- One sheet of the iron core in a small brushless motor. The finished stack is 16 mm long.
- It bonds into a 60 mm housing bore. A keyway there, 3 mm wide and reaching radius 31, marks 0 degrees.
- Inside turns a 34 mm rotor with eight poles, at 1500 rpm. The air gap should be 0.4 mm.
- Twelve coils of 0.5 mm wire are wound in place, one per tooth. They lie between radii 19.2 and 25.5 and are 2.4 mm thick on each side of the tooth, over 0.2 mm of insulation.
- Three Hall sensors sit at 92, 122 and 152 degrees; each needs a tooth in line with it.
- Vacuum, -40 to 80 °C outside, hotter in the winding.
- 640 sheets a year.

The field alternates at 100 Hz (1500 rpm, four pole pairs), so the core is split into 0.5 mm sheets of M400-50A with bonding varnish. At 640 a year a stamping die has too little work; the sheets are laser-cut and deburred, since a burr would bridge the varnish and cut the insulation.

The bore is 34.8 mm for the 0.4 mm gap. Twelve teeth, 4.5 mm wide, leave room for two coil sides in each slot, and 2 mm openings let the wire in. The ring behind the slots is 3.45 mm wide, more than half a tooth, which is the share of a tooth's flux that turns each way.

Outside, 59.9 mm leaves room for the bond. A tab 2.8 mm wide fits the keyway. It stands 2 degrees off a tooth's centre, because 122 degrees is four tooth pitches plus 2; that brings a tooth under every sensor.

The part in build123d (millimetres):

```python
"""Stator lamination, drawn with a tooth on +x and its tab at 268 degrees.

SIGNAL_SIDE (the middle Hall sensor) and STATOR_KEY (the keyway) are 90 degrees less than the angles counted from the keyway:
122 becomes 32, and 0 becomes 270. The sheet is turned by STATOR_TURN when it goes into the housing.
"""

from build123d import *

SIGNAL_SIDE = 32
STATOR_D = 60
STATOR_BORE = 34.8
SLOTS = 12
SHEET_T = 0.5
TOOTH_W, SLOT_OPENING, SLOT_INNER_R, SLOT_OUTER_R = 4.5, 2, 18.6, 26.5
STATOR_KEY, STATOR_KEY_W, STATOR_KEY_R, STATOR_KEY_PLAY = 270, 3, 31, 0.2  # a tab on each sheet lies in a keyway of the housing
BOND = 0.1
STATOR_TURN = SIGNAL_SIDE % (360 / SLOTS)  # a tooth under each Hall latch


def stator_slots(lining=0):
    with BuildSketch() as sketch:
        Circle(SLOT_OUTER_R - lining)
        Circle(SLOT_INNER_R + lining, mode=Mode.SUBTRACT)
        with PolarLocations(SLOT_OUTER_R - 5, SLOTS):
            Rectangle(12, TOOTH_W + 2 * lining, mode=Mode.SUBTRACT)
        with PolarLocations(SLOT_INNER_R - 0.5, SLOTS, start_angle=180 / SLOTS):
            Rectangle(3, SLOT_OPENING)
    return sketch.sketch


def lamination_outline():
    slots = stator_slots()
    with BuildSketch() as sketch:
        Circle((STATOR_D - BOND) / 2)
        Rectangle(STATOR_KEY_R - STATOR_KEY_PLAY, STATOR_KEY_W - STATOR_KEY_PLAY, rotation=STATOR_KEY - STATOR_TURN, align=(Align.MIN, Align.CENTER))
        Circle(STATOR_BORE / 2, mode=Mode.SUBTRACT)
        add(slots, mode=Mode.SUBTRACT)
    return sketch.sketch


with BuildPart() as part:
    extrude(lamination_outline(), amount=SHEET_T)

result = part.part
```
